Our toy gearbox should later take a second, slow output shaft without a new motor unit. For that a double gear must already sit loose on the motor's shaft. In the first model it just idles.

Measured from the motor's face: the shaft is 0.8 mm steel, the motor's nose ends at 0.5 mm, and an acetal pinion fixed on the shaft begins at 3.3 mm. Leave about 0.4 mm of end play in all.

On a parallel axis 5.72 mm away, a ten-tooth nylon pinion, module 0.25, 20°, shift +0.35, lies from 1.7 to 4.0 mm and drives your large wheel 3.6 to 1. Your small end, toward the motor, will drive a 36-tooth wheel, shift −0.35, on the slow shaft, again at 3.6 to 1.

The motor's shaft spins inside it at 12,000 rpm, while it turns at about 930. We need 200,000 a year, and drag should be negligible.

Both steps are 3.6 to 1, so the gear has 36 teeth on its wheel and ten on its pinion, at module 0.25. The shifts, −0.35 on the wheel and +0.35 on the pinion, answer those of the mates.

Between nose and fixed pinion there is 2.8 mm. A 1.0 mm wheel and a 1.4 mm pinion fill 2.4 of it, which leaves the play asked for. The wheel is on the side away from the motor, in line with the pinion that turns it.

The bore is 0.9 mm, 0.1 mm over the shaft, so the fast shaft spins inside without gripping. A small countersink at the pinion's end eases it on.

It is one injection moulding in PA6, which slides well on the steel shaft and against the acetal pinion's end. Its wheel meshes nylon on nylon, a poorer pair. That does no harm while it idles, but the slow model needs a wear test.

CAD program (CadQuery, mm):

```python
"""Idler gear. Loose on the motor's shaft. It carries the drive only with the kit's slow gear shaft, and idles here.
z = 0 is the wheel's outer face, 3.1 mm from the motor's face with the end play shared equally, and z runs toward the motor."""

import math
import cadquery as cq

MOTOR_SHAFT_D = 0.8
GEAR_MODULE = 0.25
WHEEL_TEETH = 36
PINION_TEETH = 10
GEAR_SHIFT = 0.35  # plus on the pinions, minus on the wheels
PRESSURE_ANGLE = 20
BACKLASH = 0.06
PINION_ADDENDUM = 0.9  # modules: it leaves a land on the tips
WHEEL_ADDENDUM = 0.95  # and this clears the pinion's root at the closer centres
WHEEL_T = 1
IDLER_PINION_L = 1.4
BORE_LEAD_IN = 0.1
SHAFT_PLAY = 0.1


def gear_outline(teeth, shift, gap_first=False):
    """Involute teeth, with a tooth or a gap on +x."""
    angle, pitch = math.radians(PRESSURE_ANGLE), GEAR_MODULE * teeth / 2
    base, root, tip = pitch * math.cos(angle), pitch + GEAR_MODULE * (shift - 1.25), pitch + GEAR_MODULE * (shift + (PINION_ADDENDUM if shift > 0 else WHEEL_ADDENDUM))
    involute = lambda a: math.tan(a) - a
    thickness = GEAR_MODULE * (math.pi / 2 + 2 * shift * math.tan(angle)) - BACKLASH / 2
    half = lambda r: thickness / 2 / pitch + involute(angle) - involute(math.acos(min(base / r, 1)))
    start = max(base, root + 0.05)
    middle = (start + tip) / 2
    point = lambda r, a: (r * math.cos(a), r * math.sin(a))
    step = 2 * math.pi / teeth
    first = step / 2 if gap_first else 0

    outline = cq.Workplane("XY").moveTo(*point(root, first - half(start)))
    for i in range(teeth):
        a = first + i * step
        outline = (
            outline.lineTo(*point(start, a - half(start)))
            .threePointArc(point(middle, a - half(middle)), point(tip, a - half(tip)))
            .lineTo(*point(tip, a + half(tip)))
            .threePointArc(point(middle, a + half(middle)), point(start, a + half(start)))
            .lineTo(*point(root, a + half(start)))
            .threePointArc(point(root, a + step / 2), point(root, a + step - half(start)))
        )
    return outline.close()


pinion_length = IDLER_PINION_L
bore = MOTOR_SHAFT_D + SHAFT_PLAY

wheel = gear_outline(WHEEL_TEETH, -GEAR_SHIFT, gap_first=True).extrude(WHEEL_T)
pinion = gear_outline(PINION_TEETH, GEAR_SHIFT).extrude(WHEEL_T + pinion_length)

result = (
    wheel.union(pinion)
    .faces(">Z")
    .workplane(origin=(0, 0, 0))
    .cskHole(bore, bore + 2 * BORE_LEAD_IN, 90)
)
```
